- Upright that ties two stacked wall boards of a planter box into one panel, on the outside. One pattern serves all four places.
- Heights are from the deck, on which it stands; sideways positions are from its own centre line.
- Boards: 19 mm thick, seam at 89 mm, top at 178 mm. The deck reaches 42 mm out from them.
- One 4.8 × 38 mm countersunk screw goes into each board, at heights of 50 and 129 mm. It must bite at least 15 mm, and its tip must not come through.
- At the front places it also hides two screw heads in the boards, in 9 mm countersinks 15.8 mm to one side, at heights of 30 and 148 mm.
- Leaning pots and passing knocks load it.
- Outdoors, unpainted.
- 1,200 a year.

Two neighbours fix the section. The hidden heads reach 15.8 + 4.5 = 20.3 mm from the centre line, so the strip is 42 mm wide and just covers them. The screws set the thickness: through 22 mm, with the head sunk 0.3 mm, the tip goes 16.3 mm into the board and leaves 2.7 mm. A 19 mm strip would let it through.

At 168 mm high, the stake covers the upper hidden head and stops 10 mm below the top of the wall.

Solid HDPE strip is coloured through and stands the weather. Each piece is chopped against a stop, then drilled and countersunk. The long edges and the top outer edge are eased to 3 mm, where hands brush past. The stake is symmetrical about its centre line, so it fits either side of the box.

CAD program (CadQuery, mm):

```python
"""Stake."""

import cadquery as cq

EDGE_R = 3                      # eased edges
STRIP_T, STRIP_W = 22, 42       # thickness and width
STAKE_H = 168
STAKE_SCREWS = (50, 129)
STAKE_SCREW = (4.8, 38, 3.5, 5.2)
FLUSH = 0.3                             # a head lies this far below its countersink's rim


stake = (
    cq.Workplane("XY")
    .center(0, STRIP_T / 2)
    .rect(STRIP_W, STRIP_T)
    .extrude(STAKE_H)
    .edges("|Z")
    .fillet(EDGE_R)
)

# eases the top outer edge
envelope = (
    cq.Workplane("XY")
    .box(2 * STRIP_W, 2 * STRIP_T, 2 * STAKE_H)
    .edges("|X and >Y and >Z")
    .fillet(EDGE_R)
)
stake = stake.intersect(envelope)

stake = (
    stake.copyWorkplane(cq.Workplane("ZX", origin=(0, STRIP_T, 0)))
    .pushPoints([(z, 0) for z in STAKE_SCREWS])
    .cskHole(STAKE_SCREW[3], 2 * (STAKE_SCREW[0] + FLUSH), 90)
)

result = stake
```
